- Holds a display and its clear window between a metal front plate and a circuit board.
- Datum (mm): display centre; depth from the plate's back.
- The board is 1.6 thick. Its front lies 12 deep, with 2.2 mm holes at x ±19.5, y ±21.5.
- Window: 43 x 48 x 1, against the plate. Display behind it: 43 x 48 x 5, with a row of pins at y 19, x ±9, running straight back into the board.
- Two foam strips, 4 x 40, centred at x ±19.4, press the display forward. They are 2 thick and work at 1.4.
- The plate's side flanges stand 48 apart.
- Only the foam's push acts on it. Indoor use, 5 to 45 °C.
- 10,000 a year.

The stack fixes the depth: 1 + 5 + 1.4 mm puts the floor's front 7.4 mm behind the plate. The frame is moulded in flame-retardant PC-ABS with a 1.4 mm floor, and four 3.2 mm legs bridge the rest to the board.

Its front edge stops 0.3 mm short of the plate. The foam therefore presses the window against the plate, and the frame can't take that load away.

The pocket is 43.5 x 48.5 mm at the mouth and narrows by 1 degree of draft, which still leaves 0.15 mm a side at the display's back. An opening of 34.5 x 42.5 mm in the floor lets the pins through and leaves ledges just over 4 mm wide for the foam strips.

Pegs of 1.8 to 2 mm on the legs drop into the board's holes. Plate and board shut the frame in, so it needs no screws or clips.

The model, in CadQuery:

```python
"""LCD frame. Stands on the board and holds window, LCD and pads.

z = 0 is the frame's front edge, 0.3 behind the plate's back; +z points toward the plate.
"""

import cadquery as cq

LCD_SIZE = (43, 48)
LCD_T = 5
WINDOW_T = 1
POST_H = 12
FRAME_WALL, FRAME_PEGS = 1.4, [(x, y) for x in (-19.5, 19.5) for y in (-21.5, 21.5)]
PAD_SEAT = 1.4
FRAME_GAP = 0.3  # to the faceplate
FRAME_D = WINDOW_T + LCD_T + PAD_SEAT + FRAME_WALL - FRAME_GAP
BOARD_T = 1.6


def narrowing(outline, depth, draft):
    """A drafted solid that hangs from an outline on z = 0."""
    return outline.extrude(depth, taper=draft).mirror("XY")


seat, foot = FRAME_D - FRAME_WALL, POST_H - FRAME_GAP
w, h = LCD_SIZE[0] + 0.5, LCD_SIZE[1] + 0.5
pocket = narrowing(cq.Workplane("XY").rect(w, h), seat, 1)
rim = cq.Sketch().rect(w + 2 * FRAME_WALL, h + 2 * FRAME_WALL).vertices().fillet(1.5)
opening = cq.Sketch().rect(w - 9, h - 6).vertices().fillet(2)
peg = (
    cq.Workplane("XZ")
    .polyline(
        [
            (0, -foot - BOARD_T),
            (0.9, -foot - BOARD_T),
            (1, -foot),
            (1.5, -foot),
            (1.65, -FRAME_D),
            (0, -FRAME_D),
        ]
    )
    .close()
    .revolve(360, (0, 0, 0), (0, 1, 0))
)

frame = (
    cq.Workplane("XY", origin=(0, 0, -FRAME_D))
    .placeSketch(rim)
    .extrude(FRAME_D, taper=1)
    .cut(pocket)
    .cut(cq.Workplane("XY").placeSketch(opening).extrude(-FRAME_D))
)
for x, y in FRAME_PEGS:
    frame = frame.union(peg.translate((x, y, 0)))

result = frame
```
